Please design the piece that keeps the front ball bearing of a servomotor in its seat. Each robot has three such motors, so we need 4,500 a year.

The bearing is a 6208 (40 x 80 x 18 mm). Its outer ring lies flush with the flat floor of a pocket in the aluminium end shield, which has more than 20 mm of metal behind it. The outer ring's bore is about 67 mm; the inner ring and the seal must stay free. The winding has a bore of 108 mm and comes to within 3 mm of the floor. The rotor's end face is 18 mm from the floor. A spring already pushes the bearing home with 250 N, so your piece takes only shocks beyond that. It runs dry, at motor temperature.

Only the outer ring may be touched, and there is no steady load, so a flat ring is enough. I cut it by laser from 2.28 mm mild steel sheet; it needs no other shaping.

The bore is 74 mm, which laps the 80 mm outer ring by 3 mm all round and stays clear of the seal and inner ring. The outside is 104 mm, so the ring passes inside the 108 mm winding with 2 mm to spare.

Three M4 screws hold it, through 4.5 mm holes on a 91 mm circle. That puts the holes outside the bearing's seat and their 7 mm heads well inside the winding. Sheet and heads together stand 6.3 mm off the floor, which leaves nearly 12 mm to the spinning rotor.

The part in CadQuery (millimetres):

```python
"""Large bearing retainer."""

import cadquery as cq

CLEAR = {3: 3.4, 4: 4.5, 5: 5.5, 6: 6.6, 8: 9, 10: 11, 12: 13.5, 16: 17.5, 20: 22}

B6208 = (40, 80, 18)
ROTOR = 102
RETAINER = 2.28


def make_bearing_retainer(rotor, front_bearing):
    """Holds the front bearing's outer ring in its seat."""
    return (
        cq.Workplane("XY")
        .circle((rotor + 2) / 2)
        .circle((front_bearing[1] - 6) / 2)
        .extrude(RETAINER)
        .polarArray((front_bearing[1] + rotor) / 4, 0, 360, 3)
        .circle(CLEAR[4] / 2)
        .cutThruAll()
    )


result = make_bearing_retainer(ROTOR, B6208)
```
